Please design the fixed foot pivot for one side of a scissor lift. A 12 mm pin in the lowest link turns here through 28°, slowly, a few hundred times a day. It runs in a flanged bronze bush, 14 mm outside with a 6 mm barrel, pressed in from the outer side.

The pin's axis is 22 mm above the lift's aluminium base, from which countersunk M5 screws come up, 12 mm either side of the axis. Another link folds down to 27 mm above the axis. The drive squeezes the scissor lengthwise, so the worst force is horizontal: 2.6 kN with the load in a corner, along with about 400 N vertically. Left and right should be the same piece. 240 a year.

With 2.6 kN acting 22 mm above the base, the lug wants to tip: 57 N m. A foot 36 mm long, with screws 24 mm apart, keeps the pull on the far screw to about 1.8 kN, which an M5 takes easily. The threads run 12 mm up into the foot, and the bore stays clear of them.

Thick plate makes this simple. The lug is laser-cut from 9.53 mm S355, so the foot is wide enough for an M5 in its edge and no flange or weld is needed. Aluminium threads would be less sure under a load that returns at every lift.

The bore is reamed to 14 mm for the bush, whose pressure is 2,600 / (12 x 6) = 36 MPa, fair for slow bronze. The top ends 15 mm above the axis with 8 mm corners, well under the folding link. The shape is symmetrical, so one piece serves both sides. It is zinc-plated.

CAD program (CadQuery, mm):

```python
"""Base lug."""

import cadquery as cq

THICK = 9.53
PITCH = {3: 0.5, 4: 0.7, 5: 0.8, 6: 1, 8: 1.25, 10: 1.5, 12: 1, 22: 1}
FOOT_THREAD = 12
SIDES = (-1, 1)
BUSH_D = 14
PIVOT_H = 22
PIVOT_BACK = 15
LUG_L = 36
LUG_FIX = 12


def tapped(workplane, size, depth):
    """Blind tapped holes, drilled three pitches deeper than the thread."""
    return workplane.cboreHole(round(size - PITCH[size], 1), size, depth, depth + 3 * PITCH[size])


def foot_block(length, fix):
    """A plate about its pivot, y up, tapped in the edge that it stands on."""
    plate = (
        cq.Workplane("XY", origin=(0, -PIVOT_H, 0))
        .box(length, PIVOT_H + PIVOT_BACK, THICK, centered=(True, False, True))
        .edges("|Z and >Y")
        .fillet(8)
    )
    foot = plate.faces("<Y").workplane(origin=(0, 0, 0))
    return tapped(foot.pushPoints([(side * fix, 0) for side in SIDES]), 5, FOOT_THREAD)


bore = BUSH_D

lug = foot_block(LUG_L, LUG_FIX).faces(">Z").workplane(origin=(0, 0, 0)).hole(bore)

result = lug
```
